Compressed air enters a reject table through a filter-regulator that hangs inside the frame, with a lockable valve on one side. This part holds it. Datum: midway between two M5 nuts, 34 apart, on the upright inner face of a 40 mm rail.

- The filter's body is 40 square, with its top 48 below the datum and its axis 30 out from the nuts' heads.
- An M30 neck stands up from the body, under a knob that must stay free to turn. A ring nut, 38 across and 6 high, clamps it.
- Filter, valves and fittings weigh about 0.6 kg. A hand on the valve's lever, up to 80 to the side of the filter's axis, may add 100 N downward.
- The bowl below is drained by hand, so leave it open.
- 200 a year, in a dry hall.

The filter is made to hang by its neck, so an angle with one hole in its shelf is all it needs, and bowl and knob stay free. I bend it from 3 mm 304, 58 wide.

The upright leg runs from 12 above the screws to 48 below them. The shelf reaches 52 out. Its 30.5 hole is centred 30 out, so the 38 ring nut bears on sheet all round, with 3 left at the front edge and 8 to the upright leg.

The hand's load decides the thickness. 100 N at 80 mm to the side twists the shelf with 8 N m. In 58 mm of 3 mm sheet that makes a shear stress of 3 x 8000 / (58 x 3²) = 46 MPa, which 304 stands. The piece is laser cut, bent once and deburred.

The part in FreeCAD (millimetres):

```python
"""Filter hanger. The origin lies between its two screws, on the face toward the rail."""

import math

import FreeCAD as App
import Part
from FreeCAD import Vector

DOWN = Vector(0, 0, -1)
REAR = Vector(0, 1, 0)
BOTH = (-1, 1)
CLEAR = {3: 3.4, 4: 4.5, 5: 5.5, 6: 6.6, 8: 9, 16: 17}
RIVET_NUT = {5: (7, 10, 1, 5.6, 1.3, 5.5), 8: (11, 16, 1.5, 9, 1.9, 8)}  # hole, head, head height, neck's bore, collar, thread
SEAT_5 = RIVET_NUT[5][2]
TUBE = 40
TABLE_D = 565
TABLE_Y0 = -245
MID_RAIL_Z = 575
TABLE_Y1 = TABLE_Y0 + TABLE_D
MID_INNER_Y = TABLE_Y1 - TUBE
FILTER_Y = 249
FILTER_Z, FILTER_W, FILTER_NECK, HANGER_W, HANGER_T, HANGER_SCREW_X = 507, 40, 30, 58, 3, 17


def drill(shape, points, way, d, depth):
    """Holes that go in against way from each point."""
    for p in points:
        shape = shape.cut(Part.makeCylinder(d / 2, depth, p, way * -1))
    return shape


def folded(x, front, low, top, t):
    """The section of a bent sheet at x, with its upright's rear face at y = 0. The inside radius is t."""
    bend_y, bend_z = -2 * t, low + 2 * t
    k = math.sqrt(0.5)

    def at(y, z):
        return Vector(x, y, z)

    def bend(r):
        return Part.Arc(at(bend_y, bend_z - r), at(bend_y + r * k, bend_z - r * k), at(bend_y + r, bend_z)).toShape()

    edges = [
        Part.makeLine(at(front, low), at(bend_y, low)),
        bend(2 * t),
        Part.makeLine(at(0, bend_z), at(0, top)),
        Part.makeLine(at(0, top), at(-t, top)),
        Part.makeLine(at(-t, top), at(-t, bend_z)),
        bend(t),
        Part.makeLine(at(bend_y, low + t), at(front, low + t)),
        Part.makeLine(at(front, low + t), at(front, low)),
    ]
    return Part.Face(Part.Wire(edges))


reach, low = FILTER_Y - MID_INNER_Y + SEAT_5, FILTER_Z + FILTER_W / 2 - MID_RAIL_Z
hanger = folded(-HANGER_W / 2, reach - 22, low, 12, HANGER_T).extrude(Vector(HANGER_W, 0, 0))
hanger = drill(hanger, [Vector(0, reach, low)], DOWN, FILTER_NECK + 0.5, HANGER_T)
hanger = drill(hanger, [Vector(s * HANGER_SCREW_X, 0, 0) for s in BOTH], REAR, CLEAR[5], HANGER_T)

result = hanger
Part.show(result)
```
